In a robot's wrist, four short gear shafts each need a bearing unit that is built on the bench and put in from outside. Measured along the shaft from the point where its bevel gear's axis crosses the mating one: the housing has a 90 mm bore and an outer face at 110 mm with four M6 threads on a 103 mm circle; the 20 mm shaft takes two ball bearings, 20 × 42 × 12, between a collar at 62 and a gear hub at 126, and at three of the places gear teeth 115 mm across begin at 134. At one of the places the unit is also an axle for the payload-carrying hand, through a bearing of 85 mm bore at 63 to 76 that may carry about 5 kN. Tooth forces reach about 1 kN, and grease must stay inside. 600 a year.

One sleeve serves all four places, so every copy has the 85 mm step that only the axle needs. It is turned from C45 bar and then drilled.

The bearings sit as far apart as the shaft allows, at 62 to 74 and 114 to 126, with their middles 52 mm apart, because gears overhang at both ends. A land bored to 36 mm between them gives each outer ring a shoulder. Outside, 89.9 mm slides into the housing's bore, with a groove for an 87 × 2 mm O-ring at 100. The step for the axle bearing ends in a shoulder at 76.

The flange is 116 mm across and 8 mm thick. M6 screw heads on it end at 124, 10 mm short of the gear teeth. A 90 mm rim carries on to 126 so that the outer bearing is held over its full width.

CAD program (FreeCAD, mm):

```python
"""Cartridge. One of the four is also the hand's axle, and carries its bearing on the first step."""

import math
import FreeCAD as App
import Part
from FreeCAD import Vector

CLEARANCE = {6: 6.6}
SPIGOT_PLAY = 0.1
SNUG = 0.012
GROOVE_W = 1.35


def polar(radius, angle):
    return radius * math.cos(math.radians(angle)), radius * math.sin(math.radians(angle))


def circle(d, count, start=0.5):
    return [polar(d / 2, (k + start) * 360 / count) for k in range(count)]


BEARINGS = {6004: (20, 42, 12), 6817: (85, 110, 13)}
CHEEK_OUT = 110
CARTRIDGE_D, CARTRIDGE_FROM, CARTRIDGE_TO, CARTRIDGE_FLANGE, CARTRIDGE_SCREWS = 90, 62, 126, 116, circle(103, 4)
CARTRIDGE_SEAL = (CARTRIDGE_D - 3, 2)
CARTRIDGE_SEAL_AT = 100
HAND_SIDE = -76

_, seat, wide = BEARINGS[6004]
lead = 0.5
hand_r = (BEARINGS[6817][0] + SNUG) / 2
spigot_r = (CARTRIDGE_D - SPIGOT_PLAY) / 2
flange_r = CARTRIDGE_FLANGE / 2
end_r = CARTRIDGE_D / 2
seat_r = (seat - SNUG) / 2
bore_r = (seat - 6) / 2
flange_top = CHEEK_OUT + 8

# The groove round a spigot for an O-ring (bore, cord), with its middle at z
root_r = CARTRIDGE_SEAL[0] / 2
half = GROOVE_W * CARTRIDGE_SEAL[1] / 2

# (radius, z), with a chamfer on every corner that stands out
outside = [
    (hand_r - lead, CARTRIDGE_FROM),
    (hand_r, CARTRIDGE_FROM + lead),
    (hand_r, -HAND_SIDE),
    (spigot_r - lead, -HAND_SIDE),
    (spigot_r, -HAND_SIDE + lead),
    (spigot_r, CARTRIDGE_SEAL_AT - half),
    (root_r, CARTRIDGE_SEAL_AT - half),
    (root_r, CARTRIDGE_SEAL_AT + half),
    (spigot_r, CARTRIDGE_SEAL_AT + half),
    (spigot_r, CHEEK_OUT),
    (flange_r - lead, CHEEK_OUT),
    (flange_r, CHEEK_OUT + lead),
    (flange_r, flange_top - lead),
    (flange_r - lead, flange_top),
    (end_r, flange_top),
    (end_r, CARTRIDGE_TO - lead),
    (end_r - lead, CARTRIDGE_TO),
]
inside = [
    (seat_r + lead, CARTRIDGE_FROM),
    (seat_r, CARTRIDGE_FROM + lead),
    (seat_r, CARTRIDGE_FROM + wide),
    (bore_r + lead, CARTRIDGE_FROM + wide),
    (bore_r, CARTRIDGE_FROM + wide + lead),
    (bore_r, CARTRIDGE_TO - wide - lead),
    (bore_r + lead, CARTRIDGE_TO - wide),
    (seat_r, CARTRIDGE_TO - wide),
    (seat_r, CARTRIDGE_TO - lead),
    (seat_r + lead, CARTRIDGE_TO),
]
points = [Vector(r, 0, z) for r, z in outside + inside[::-1]]
profile = Part.Face(Part.makePolygon(points + points[:1]))
cartridge = profile.revolve(Vector(0, 0, 0), Vector(0, 0, 1), 360)

# screws
depth = 9
screws = [Part.makeCylinder(CLEARANCE[6] / 2, depth, Vector(x, y, flange_top - depth)) for x, y in CARTRIDGE_SCREWS]
cartridge = cartridge.cut(screws)

result = cartridge
Part.show(result)
```
